We need 50,000 a year of the part that joins nose, pivot and fixed handle in a hand-squeezed blind rivet tool for damp sites. From the pivot axis (x rearward, z up, in mm), a 13.8 mm round slide runs along z = 11 and stops with its front at x = -36; an M6 x 0.75 nosepiece seats its 10 mm hexagon at x = -44; a 17 mm wide lever turns on a 6.92 mm pin, opens against a 4 mm pressed-in dowel at (12.5, 2) and shuts against this part near (14, -75), where a 2.2 mm spring leg also rests in the middle; and a soft grip, its room narrowing from 19 x 12.9 to 15.2 x 11 over 118, pushes on from (4.5, -119.5). Setting a rivet presses the nose rearward with 5.5 kN and the pin forward with 5.8 kN.

Nose, cheeks and handle must stay in line under load, so I make them one piece, die cast in A380 aluminium. The lever's pocket and the handle's channel open rearward, so one slide forms both, with draft of 1.5 and 2.5 degrees.

The head is 27 mm wide and the pocket 19 mm at the pivot. That leaves 1 mm beside the lever and two 4 mm cheeks, which the pin presses at 5,800 / (8 x 6.92) = 105 MPa on average. The nose bore is 14 mm, for 0.2 mm of play, and 8 mm of metal ahead of it takes the thread.

A cross rib stops the lever, bevelled to meet its edges flat. Two horns on the rib keep the spring leg in the middle. Below a slanted crease the body narrows to a 20 mm handle, slightly larger than the grip's room, with three 0.5 mm barbs to hold the grip.

CAD program (CadQuery, mm):

```python
"""Body."""

from math import acos, atan2, cos, degrees, radians, sin, tan
import cadquery as cq


def polar(r, angle):
    return cq.Vector(r * cos(radians(angle)), r * sin(radians(angle)))


def slope(angle):
    return tan(radians(angle))


def side(frame, x, z):
    """A point of a frame, seen from the side."""
    return cq.Vector((frame * cq.Location((x, 0, z))).toTuple()[0][::2])


AXIS = 11  # pivot to nose axis
SQUEEZE = 1.7
DRAFT, EDGE, COATS = 1.5, 0.5, 0.1
HEAD_W, HANDLE_W = 27, 20
TOP, TOP_FRONT, TOP_REAR, CHIN = 22, -13, 22, (-25, 1)
THROAT, THROAT_R, BACK, BACK_R, WAIST, WAIST_R = (-1.5, -57), 290, (33.7, -11), 104, (12, -97), 200
FRONT_R, REAR_R, CORNER_R = 2.5, 0.8, 3
CREASE, CREASE_ANGLE, CREASE_L, CREASE_R = (4, -87), 35, 8, 6
NOSE_D, NOSE_TIP_D, NOSE_TIP, NOSE_CONE, NOSE_ROOT = 20, 14.5, -44, 7.5, -12
NOSE = cq.Plane((NOSE_TIP, 0, AXIS), (0, 0, 1), (-1, 0, 0))
BORE_D, BORE_FLOOR = 14, -36  # the round slide comes up to this floor
POCKET_W, POCKET_FRONT, POCKET_ROOF, POCKET_END, POCKET_R, WALL = 19, -12, 18.5, -88, 1, 3.5  # the lever's walls clear the cheeks even if they stand a degree open
RIB_X, RIB_TOP, RIB_END = 14, -72, -78  # ends the closing and seats the opening spring
HORN_Y, HORN_W, HORN_L, HORN_H, HORN_TOP, HORN_DRAFT = 3.1, 4, 4.6, 4.5, 16.8, 8  # two horns on the rib keep the spring's leg between the lever's walls
CHANNEL_FLOOR, CHANNEL_W, CHANNEL_END_W, CHANNEL_R = 1, 11, 7, 1.5
POCKET_DRAFT, CHANNEL_DRAFT = 1.5, 2.5
HANDLE = cq.Location((4.5, 0, -119.5), (0, 1, 0), 1)  # mouth of the fixed grip
HANDLE_L, HANDLE_DEEP, HANDLE_END_DEEP = 118, 13.2, 11.4
HANDLE_END = [side(HANDLE, s * HANDLE_END_DEEP / 2, -HANDLE_L) for s in (1, -1)]
SLIDE_END = 45  # the pockets run out to here
STOP, STOP_D = (12.5, 2), 4  # a hard dowel, which ends the lever's opening and carries the tail of the round slide
STOP_HOLE = STOP_D - 0.03
PIVOT_D = 7
BARBS, BARB_H, BARB_L, BARB_W = (-70, -85, -100), 0.5, 4, 8  # down the handle, from the mouth of its grip
WEB = cq.Location((25.4, 0, -10.5), (0, 1, 0), -11.2)  # along the lever's back
WEB_L = 76.5
CURVE_R = 300
CURVE = 6
TAIL = WEB * cq.Location((-CURVE_R, 0, -WEB_L), (0, 1, 0), CURVE) * cq.Location((CURVE_R, 0, 0))  # mouth of the lever grip
TAIL_DEEP = 13.7
HUB_R = 9
ELBOW = side(TAIL, -TAIL_DEEP, 0)
HEEL = polar(HUB_R, degrees(atan2(ELBOW.y, ELBOW.x) - acos(HUB_R / ELBOW.Length)))
THREAD_D = 6
THREAD_SINK = 7


def rounded(outline, points, radii):
    """A closed outline, drawn on a workplane, with a radius for each corner."""
    points = [cq.Vector(p) for p in points]
    for i, (p, r) in enumerate(zip(points, radii)):
        back = (points[i - 1] - p).normalized()
        ahead = (points[(i + 1) % len(points)] - p).normalized()
        half = back.getAngle(ahead) / 2
        start, end = p + back * (r / tan(half)), p + ahead * (r / tan(half))
        outline = outline.lineTo(start.x, start.y) if i else outline.moveTo(start.x, start.y)
        if r:
            middle = p + (back + ahead).normalized() * (r / sin(half) - r)
            outline = outline.threePointArc(middle, end)
    return outline.close()


def rim(part):
    """The edges round the two flat sides of a part."""
    sides = [f for f in part.faces().vals() if abs(f.normalAt().y) > 0.85]
    edges = [e for f in sides for e in f.Edges()]
    return [e for e in edges if sum(e.isSame(other) for other in edges) == 1]


def drafted(outline, width):
    """An outline of the middle plane, drafted to both sides."""
    end = outline.offset2D(-width / 2 * slope(DRAFT), "intersection")[0].translate(cq.Vector(0, -width / 2, 0))
    return cq.Workplane(obj=cq.Solid.makeLoft([outline, end], True)).mirror("XZ", union=True)


def barbs(frame, top, end):
    """Saw teeth on a handle's front edge, which runs from top to end, each (x, z) in its grip's frame."""
    teeth = []
    for z in BARBS:
        x = top[0] + (end[0] - top[0]) * z / end[1]
        points = [side(frame, x + dx, z + dz) for dx, dz in ((1, 0), (-BARB_H, 0), (EDGE, -BARB_L), (1, -BARB_L))]
        teeth.append(cq.Workplane("XZ").polyline(points).close().val())
    return teeth


def body_outside():
    """The body before its pockets and holes."""
    down, along = polar(-1, CREASE_ANGLE), polar(1, CREASE_ANGLE - 90)
    step = [(-100, HEAD_W / 2), (0, HEAD_W / 2), (CREASE_L, HANDLE_W / 2), (CREASE_L + 100, HANDLE_W / 2 - 100 * slope(DRAFT))]
    outline = rounded(
        cq.Workplane("XZ"),
        [CHIN, (TOP_FRONT, TOP), (TOP_REAR, TOP), BACK, WAIST, *HANDLE_END, THROAT],
        [CORNER_R, CORNER_R, 0, BACK_R, WAIST_R, 0, 0, THROAT_R],
    )
    slab = drafted(outline.val(), HEAD_W + 2)
    # The head steps down to the handle along a slanted crease
    crease = cq.Plane((CREASE[0], 0, CREASE[1]), (down.x, 0, down.y), (along.x, 0, along.y))
    steps = rounded(
        cq.Workplane(crease),
        step + [(x, -y) for x, y in reversed(step)],
        [CREASE_R] * 8,
    ).extrude(160, both=True)
    body = slab.intersect(steps)
    front = [e for e in rim(body) if e.Center().x < 0 or e.Center().z > TOP - 1]
    body = body.newObject(front).fillet(FRONT_R)
    rear = [e for e in rim(body) if e.Center().x > CREASE[0] + 1 and e.Center().z < TOP - 1 and e.Length() > FRONT_R]
    body = body.newObject(rear).fillet(REAR_R)
    for tooth in barbs(HANDLE, (-HANDLE_DEEP / 2, 0), (-HANDLE_END_DEEP / 2, -HANDLE_L)):
        body = body.union(drafted(tooth, BARB_W))
    # Nose
    nose = (
        cq.Workplane("XY", origin=(0, 0, AXIS))
        .polyline([(NOSE_TIP, 0), (NOSE_ROOT, 0), (NOSE_ROOT, NOSE_D / 2), (NOSE_TIP + NOSE_CONE, NOSE_D / 2), (NOSE_TIP, NOSE_TIP_D / 2)])
        .close()
        .revolve(360, (0, 0, 0), (1, 0, 0))
    )
    return body.union(nose)


def across(points):
    """A prism right across the body, from its outline in the side view."""
    return cq.Workplane("XZ", origin=(0, HEAD_W, 0)).polyline(points).close().extrude(2 * HEAD_W)


def below(z):
    """All that lies below a drafted face, which passes the rib's edge at this height."""
    ends = (-2 * SLIDE_END, 2 * SLIDE_END)
    face = [(x, z - (x - RIB_X) * slope(DRAFT)) for x in ends]
    return across(face + [(x, HANDLE_END[0].y) for x in reversed(ends)])


def body_pockets():
    """The lever's pocket and the handle's channel, which open to the rear."""
    def inner(e):
        return e.Center().x < SLIDE_END - 1

    pocket = rounded(
        cq.Workplane("XZ", origin=(0, HEAD_W / 2, 0)),
        [cq.Vector(p) + cq.Vector(WALL, 0) for p in (CHIN, THROAT, HANDLE_END[1])]
        + [(SLIDE_END, HANDLE_END[1].y),
           (SLIDE_END, POCKET_ROOF + (SLIDE_END - POCKET_FRONT) * slope(DRAFT)), (POCKET_FRONT, POCKET_ROOF), (POCKET_FRONT, CHIN[1] + 0.5)],
        [0, THROAT_R, 0, 0, 0, 0, 0],
    ).extrude(HEAD_W)
    # The rib is bevelled to take the lever's edges flat
    rib = (
        across([HEEL, ELBOW, (-SLIDE_END, ELBOW.y)])
        .rotate((0, 0, 0), (0, 1, 0), SQUEEZE)
        .translate((-COATS, 0, 0))
        .intersect(below(RIB_TOP))
    )
    cheeks = [(x, POCKET_W / 2 + x * slope(POCKET_DRAFT)) for x in (-SLIDE_END, 2 * SLIDE_END)]
    between = (
        cq.Workplane("XY", origin=(0, 0, -HANDLE_L))
        .polyline(cheeks + [(x, -y) for x, y in reversed(cheeks)])
        .close()
        .extrude(2 * HANDLE_L)
    )
    pocket = pocket.cut(below(POCKET_END)).cut(rib).intersect(between)
    pocket = pocket.edges().filter(inner).fillet(POCKET_R)
    horns = (
        cq.Workplane("YZ", origin=(HORN_TOP - HORN_H, 0, (RIB_TOP + RIB_END) / 2))
        .rarray(2 * HORN_Y, 1, 2, 1)
        .placeSketch(cq.Sketch().rect(HORN_W, HORN_L).vertices().fillet(POCKET_R * 1.5))
        .extrude(HORN_H, taper=HORN_DRAFT)
    )
    pocket = pocket.cut(horns)

    end = HANDLE_END[0].y + WALL
    floor = (
        cq.Workplane("YZ", origin=(CHANNEL_FLOOR, 0, 0))
        .polyline([(CHANNEL_W / 2, RIB_END), (-CHANNEL_W / 2, RIB_END), (-CHANNEL_END_W / 2, end), (CHANNEL_END_W / 2, end)])
        .close()
        .val()
    )
    deep = SLIDE_END - CHANNEL_FLOOR
    mouth = floor.offset2D(deep * slope(CHANNEL_DRAFT), "intersection")[0].translate(cq.Vector(deep, 0, 0))
    channel = cq.Workplane(obj=cq.Solid.makeLoft([floor, mouth], True))
    channel = channel.edges().filter(inner).fillet(CHANNEL_R)
    return pocket, channel


pocket, channel = body_pockets()
bore = cq.Workplane("YZ", origin=(BORE_FLOOR, 0, AXIS)).circle(BORE_D / 2).extrude(-BORE_FLOOR)
pins = (
    cq.Workplane("XZ", origin=(0, HEAD_W, 0))
    .circle(PIVOT_D / 2)
    .moveTo(*STOP)
    .circle(STOP_HOLE / 2)
    .extrude(2 * HEAD_W)
)
body = body_outside().cut(pocket).cut(channel).cut(bore)
body = (
    body.copyWorkplane(cq.Workplane(NOSE))
    .pushPoints([(0, 0)])
    .cskHole(THREAD_D, THREAD_SINK, 90, depth=-NOSE_TIP)
)

result = body.cut(pins)
```
